This part closes the top of a hollow servo motor, holds the upper rotor bearing and carries the resolver. The air gap is only 0.5 mm, so the bearing's seat must lie within 0.02 mm of whatever centres this part in the housing.

Heights are from the housing's top face:

- Housing: 60 mm bore, outside 82 mm round with four flats 66 mm apart; don't overhang it. The stator ends at -6.
- On a 73 mm circle: four M3 threads, 38° from the x axis, and four 4.5 mm through holes for long M4 screws, at 52°, all mirrored about both axes.
- Bearing: 37 mm outside, from -1 to 6. A spring pushes it upward.
- Ring resolver: 50 mm outside, 10 mm high, underside at 14.3. A 10 mm wide neck leads out sideways, toward -y. It must turn 7° each way for setting, then be clamped by a flat lid with four M3 on 57 mm.
- A 28.5 mm sleeve turns inside.
- 1,000 a year.

Everything here is round and depends on one axis, so I turn it from 6061-T6 and mill the flats, notch and holes afterwards.

The spigot, 59.98 mm across and 3 mm long, and the 37 mm bearing seat open to the same side. Both are cut in one chucking, which is how they stay within 0.02 mm. The seat ends at height 6 against a lip with a 31 mm bore. The lip takes the spring's push and clears the turning sleeve.

A 6 mm flange carries the screws. Above it the wall is 64 mm outside and 50 mm inside, which leaves 7 mm for the lid's M3 threads. The bell ends at 24, so the resolver stands 0.3 mm proud and the lid clamps it.

The notch for the neck is 18 mm wide: 4 mm free on each side, at 32 mm radius, gives the 7° of setting.

CAD program (OpenSCAD, mm):

```openscad
// Roll end bell.

$fn = 180;

eps = 0.01;

PITCH_M3 = 0.5;
CLEAR_M3 = 3.4;
CLEAR_M4 = 4.5;
RUN_OUT = 3;  // pitches that a blind hole is drilled past its thread
LEAD_IN = 0.5;  // chamfer on seats and spigots
FIT = 0.02;  // play of a spigot in its H7 seat
PROUD = 0.3;  // a ring stands out of its seat, so that its retainer clamps it
MOTOR_BEARING_D = 37;
ROLL_D = 82;
ROLL_FLATS = 66;
ROLL_LIP_D = 31;
STATOR_D = 60;
BELL_SPIGOT_H = 3;
BELL_FLANGE_T = 6;
BELL_D = 64;
BELL_H = 24;
BELL_SEAT_Z = 6;
BELL_LIP_Z = 9;
BELL_NOTCH_W = 18;
RING_RESOLVER_D = 50;
RING_RESOLVER_H = 10;
RESOLVER_SEAT_Z = BELL_H - RING_RESOLVER_H + PROUD;

function polar(r, angle) = [r * cos(angle), r * sin(angle)];
function bolt_circle(d, count, start = 0) =
    [for (k = [0 : count - 1]) polar(d / 2, start + 360 * k / count)];
function corners(p) =
    [[p[0], p[1]], [-p[0], p[1]], [-p[0], -p[1]], [p[0], -p[1]]];

ROLL_TIE_POINTS = corners(polar(36.5, 52));
BELL_POINTS = corners(polar(36.5, 38));
BELL_LID_POINTS = bolt_circle(57, 4, 45);

// Cylinders from z0 to z1.
module rod(d, z0, z1, at) {
    for (p = at)
        translate([p[0], p[1], z0])
            cylinder(d = d, h = z1 - z0);
}

// Revolves a profile of (diameter, z) corners.
module turn(profile) {
    rotate_extrude()
        polygon([for (p = profile) [p[0] / 2, p[1]]]);
}

module end_bell() {
    spigot_d = STATOR_D - FIT;
    edge_d = 2 * LEAD_IN;

    outside = [
        [spigot_d - edge_d, -BELL_SPIGOT_H],
        [spigot_d, -BELL_SPIGOT_H + LEAD_IN],
        [spigot_d, 0],
        [ROLL_D - edge_d, 0],
        [ROLL_D, LEAD_IN],
        [ROLL_D, BELL_FLANGE_T - LEAD_IN],
        [ROLL_D - edge_d, BELL_FLANGE_T],
        [BELL_D, BELL_FLANGE_T],
        [BELL_D, BELL_H - LEAD_IN],
        [BELL_D - edge_d, BELL_H]
    ];
    inside = [
        [RING_RESOLVER_D + edge_d, BELL_H],
        [RING_RESOLVER_D, BELL_H - LEAD_IN],
        [RING_RESOLVER_D, RESOLVER_SEAT_Z],
        [RING_RESOLVER_D - 4, RESOLVER_SEAT_Z],
        [RING_RESOLVER_D - 4, BELL_LIP_Z],
        [ROLL_LIP_D, BELL_LIP_Z],
        [ROLL_LIP_D, BELL_SEAT_Z],
        [MOTOR_BEARING_D, BELL_SEAT_Z],
        [MOTOR_BEARING_D, -BELL_SPIGOT_H + LEAD_IN],
        [MOTOR_BEARING_D + edge_d, -BELL_SPIGOT_H]
    ];
    turn(concat(outside, inside));
}

difference() {
    intersection() {
        end_bell();
        translate([-ROLL_FLATS / 2, -ROLL_FLATS / 2, -BELL_SPIGOT_H - 1])
            cube([ROLL_FLATS, ROLL_FLATS, BELL_SPIGOT_H + BELL_H + 2]);
    }

    // notch in the resolver's wall
    translate([-BELL_NOTCH_W / 2, -ROLL_D, RESOLVER_SEAT_Z])
        cube([BELL_NOTCH_W, ROLL_D, BELL_H - RESOLVER_SEAT_Z + eps]);

    // flange bolts
    rod(CLEAR_M4, -eps, BELL_FLANGE_T + eps, ROLL_TIE_POINTS);
    rod(CLEAR_M3, -eps, BELL_FLANGE_T + eps, BELL_POINTS);

    // blind M3 threads for the lid
    rod(3, BELL_H - 7, BELL_H + eps, BELL_LID_POINTS);
    rod(3 - PITCH_M3, BELL_H - 7 - RUN_OUT * PITCH_M3, BELL_H + eps, BELL_LID_POINTS);
}
```
